The rear cover of a black factory robot needs a bright orange field on its right side, so that people see the machine from the side and from behind. It is a separate part, to spare us masking the cover for a second colour.

From the robot's centre on the floor:

- The cover's side is 318 mm to the right at its hem, 90 mm high, and leans inward by 3 degrees.
- At the rear it turns a corner of 127 mm radius about a point 191 right and 295 back.
- Its top edge begins to round at 224 mm.
- On the tail, the collars of a stop button and a charging socket reach out to 214 mm right of the middle and must stay free.
- The front edge of the cover is at the robot's middle.

Nothing may stand out more than 321 mm. Its only loads are knocks and cleaning. 1,000 a year.

To lie close on a leaning side and round a corner, the panel takes the cover's own outer face as its inner face. It is vacuum formed in ABS, the cheap way to a large thin shape at this volume, and painted orange.

The wall is 2.5 mm, and the 3 degree lean serves as draft. A wall of 3 mm would come out to exactly 321 mm at the hem and leave no room for the glue and the paint: at about 0.3 mm together, they would bring the panel to 321.3 mm, 0.3 too far. With 2.5 mm it comes to 318 + 0.3 + 2.5 = 320.8 mm. It has no holes or clips; it is bonded over its whole face, so knocks pass straight into the cover.

The lower edge follows the hem at 90 mm. The upper edge is at 220, 4 mm below the start of the rounding, so it lies on a plain face. Round the rear corner the panel ends 235 mm from the middle, 21 mm short of the button's collar.

The front edge is a routed arch, from 124 mm behind the middle at the hem to 48 at the top.

The model, in OpenSCAD:

```openscad
// Right panel.

$fn = 96;

HALF_WIDTH = 321;
NOSE = 466;
END_R = 600;
CORNER_R = 130;
SKIN = 3;
SKIN_DRAFT = 3;
HEM_Z = 90;
REAR_DECK_Z = 233;
PANEL_TOP_Z = 220;
PANEL_ARCH = [[124, HEM_Z], [93, 172], [48, 220]];
PANEL_END_X = 235;
PANEL_T = 2.5;  // leaves room for glue and paint within HALF_WIDTH
eps = 0.01;

function arc(centre, r, from, to, steps = $fn / 2) =
    [for (i = [0:steps]) let (a = from + (to - from) * i / steps)
        centre + r * [cos(a), sin(a)]];

// Centre of the circle through three points.
function arc_centre(p) =
    let (u = p[1] - p[0], v = p[2] - p[0])
    p[0] + [v[1] * (u * u) - u[1] * (v * v),
            u[0] * (v * v) - v[0] * (u * u)] / (2 * cross(u, v));

// Where the covers' outer face lies at a height.
function skin_inset(z) = SKIN + (z - HEM_Z) * tan(SKIN_DRAFT);

// Straight side, arched end and round corner: the front left quarter.
module plan(inset = 0) {
    corner_x = HALF_WIDTH - CORNER_R;
    end_y = NOSE - END_R;
    corner_y = end_y + sqrt(pow(END_R - CORNER_R, 2) - pow(corner_x, 2));
    tangent = acos(corner_x / (END_R - CORNER_R));
    end_arc = arc([0, end_y], END_R - inset, tangent, 90);

    polygon(concat(
        [[0, 0], [HALF_WIDTH - inset, 0]],
        arc([corner_x, corner_y], CORNER_R - inset, 0, tangent),
        [for (i = [1:len(end_arc) - 1]) end_arc[i]]
    ));
}

// The drafted sides, at a depth under the covers' outer face.
module drafted_sides(depth, bottom = HEM_Z, top = REAR_DECK_Z + 10) {
    hull()
        for (z = [bottom, top])
            translate([0, 0, z])
                linear_extrude(eps)
                    plan(skin_inset(z) + depth);
}

// Side view of the panel, with the wheel arch.
module panel_profile() {
    centre = arc_centre(PANEL_ARCH);
    start = PANEL_ARCH[0] - centre;
    end = PANEL_ARCH[2] - centre;

    polygon(concat(
        arc(centre, norm(start), atan2(start[1], start[0]), atan2(end[1], end[0])),
        [[NOSE, PANEL_TOP_Z], [NOSE, HEM_Z]]
    ));
}

module left_panel() {
    difference() {
        intersection() {
            drafted_sides(-PANEL_T, HEM_Z - 1, PANEL_TOP_Z + 1);
            translate([PANEL_END_X, 0, 0])
                rotate([90, 0, 90])
                    linear_extrude(HALF_WIDTH)
                        panel_profile();
        }
        drafted_sides(0, HEM_Z - 2);
    }
}

mirror([1, 0, 0])
    left_panel();
```
